A robot's forearm offers air and signals to the user's gripper through one part on its top. Three small valves hang under it. 1,500 a year, indoors, with air at up to 0.49 MPa.

From the part's centre, x forward and y left, in mm:

- Casting: a recess 61 × 69, corner radius 3.5, around a window 57 × 53, corner radius 5.2. The ledge has M3 threads at (±25, ±30).
- Valves: 10 wide, 42 long, 13 high, at x = 21, 10 and −1. Each has outlets at y = −17 and −7, supply at −12, exhaust at −1.5, and M2 screws at −22.5 and 12.
- A motor's top lies 25.5 below the ledge.
- On top: six switched M5 air ports, one direct M5 port, and a signal socket with an M12 × 1 thread at (−16, 17).
- Two separate air lines come from below, behind the valves, on M5 elbows.
- Exhaust may escape into the forearm.

Loose hoses from valves to ports would fill a space that isn't there, so I make the plate itself the manifold. It is milled from 6061, drilled, tapped and painted.

A 4 mm lip, 60 × 68, lies on the ledge. Below it a block of 55 × 51 passes the window with 1 mm to spare all round. It is 11.5 deep, so the 13 mm valves end 24.5 below the ledge, 1 mm above the motor.

Each outlet port stands right over its valve port, and a 2 mm duct joins them. The supply runs in a 4.2 mm gallery at y = −12, between the two rows of ducts, with 1.9 mm of metal to either row. A second gallery at y = 3 feeds the direct port. Both are drilled from the front face and plugged with M5. Their inlets are tapped from below at x = −11.5.

The three exhausts open into one shallow channel that runs out through the block's front face and so vents into the forearm. The M12 thread goes right through the block.

CAD program (CadQuery, mm):

```python
"""Service plate. The plate with seven air ports and the signal socket; its underside is the valves' manifold.

The origin is the wrist's centre: the part's centre lies at x = -107, y = 0, and the casting's ledge at z = 44.5.
"""

import math
import cadquery as cq

FRONT, UP, DOWN = (1, 0, 0), (0, 0, 1), (0, 0, -1)
PITCH = {2: 0.4, 5: 0.8, 12: 1}
CLEAR = {3: 3.4}
SERVICE_X, SERVICE_PLATE, SERVICE_TOP, SERVICE_LIP, MANIFOLD, MANIFOLD_LOW = -107, (60, 68), 48.5, 4, (55, 51), 33
SERVICE_SCREWS, SERVICE_CORNER, MANIFOLD_CORNER = (50, 60), 3, 4
VALVE_X, VALVE_PORTS, DIRECT_Y, SIGNAL_SOCKET = (-86, -97, -108), (-17, -7), 3, (-123, 17)
GALLERY_Y, GALLERY_Z, INLET_X, EXHAUST_Y = -12, 38, -118.5, -1.5
VALVE_SCREWS = (-22.5, 12)
PORT_SEAT = (8, 0.6)
GALLERY_MOUTHS = [(SERVICE_X + MANIFOLD[0] / 2, y, GALLERY_Z) for y in (GALLERY_Y, DIRECT_Y)]


def corners(length, width):
    return [(a * length / 2, b * width / 2) for a, b in ((1, 1), (-1, 1), (-1, -1), (1, -1))]


def block(x, y, length, width, corner, start, end):
    return (
        cq.Workplane("XY", origin=(x, y, start))
        .box(length, width, end - start, centered=(True, True, False))
        .edges("|Z")
        .fillet(corner)
    )


def holes(points, way, d, depth, tap=False, sink=()):
    """Like holes that open toward "way". sink: a counterbore's diameter and depth."""
    profile = [(0, 0)]
    if sink:
        profile += [(sink[0] / 2, 0), (sink[0] / 2, -sink[1]), (d / 2, -sink[1])]
    else:
        profile += [(d / 2, 0)]
    if tap:
        profile += [(d / 2, -depth)]
        d, depth = round(d - PITCH[d], 1), depth + 3.5 * PITCH[d]
        profile += [(d / 2, -depth + 0)] if False else [(d / 2, profile[-1][1])]
    profile += [(d / 2, -depth), (0, -depth - d / 2 * math.tan(math.radians(20)))]
    tool = cq.Workplane("XZ").polyline(profile).close().revolve(360, (0, 0, 0), (0, 1, 0)).val()
    return [tool.moved(cq.Plane(at, normal=way).location) for at in points]


cuts = [
    # valve outlets
    *holes([(x, y, SERVICE_TOP) for x in VALVE_X for y in VALVE_PORTS], UP, 5, 5, tap=True, sink=PORT_SEAT),
    # direct air outlet
    *holes([(VALVE_X[0], DIRECT_Y, SERVICE_TOP)], UP, 5, 7, tap=True, sink=PORT_SEAT),
    # signal socket
    *holes([(*SIGNAL_SOCKET, SERVICE_TOP)], UP, 12, SERVICE_TOP - MANIFOLD_LOW, tap=True),
    # fixing screws
    *holes([(SERVICE_X + x, y, SERVICE_TOP) for x, y in corners(*SERVICE_SCREWS)], UP, CLEAR[3], SERVICE_LIP, sink=(6.2, 2)),
    # ducts to the outlets
    *holes([(x, y, MANIFOLD_LOW) for x in VALVE_X for y in VALVE_PORTS], DOWN, 2, 9),
    # ducts from the gallery
    *holes([(x, GALLERY_Y, MANIFOLD_LOW) for x in VALVE_X], DOWN, 2, GALLERY_Z - MANIFOLD_LOW),
    # exhaust channel, open to the fork's room
    block(VALVE_X[1] + 4, EXHAUST_Y, 36, 5, 2, MANIFOLD_LOW, MANIFOLD_LOW + 2).val(),
    # air inlets
    *holes([(INLET_X, y, MANIFOLD_LOW) for _, y, _ in GALLERY_MOUTHS], DOWN, 5, 4, tap=True),
    # valve screws
    *holes([(x, y, MANIFOLD_LOW) for x in VALVE_X for y in VALVE_SCREWS], DOWN, 2, 6, tap=True),
    # galleries, each with a seat for its plug
    *holes(GALLERY_MOUTHS, FRONT, 4.2, SERVICE_X + MANIFOLD[0] / 2 - INLET_X, sink=(5, 5)),
]

plate = (
    block(SERVICE_X, 0, *SERVICE_PLATE, SERVICE_CORNER, SERVICE_TOP - SERVICE_LIP, SERVICE_TOP)
    .union(block(SERVICE_X, 0, *MANIFOLD, MANIFOLD_CORNER, MANIFOLD_LOW, SERVICE_TOP - SERVICE_LIP))
    .cut(cq.Workplane().newObject(cuts))
)

result = plate
```
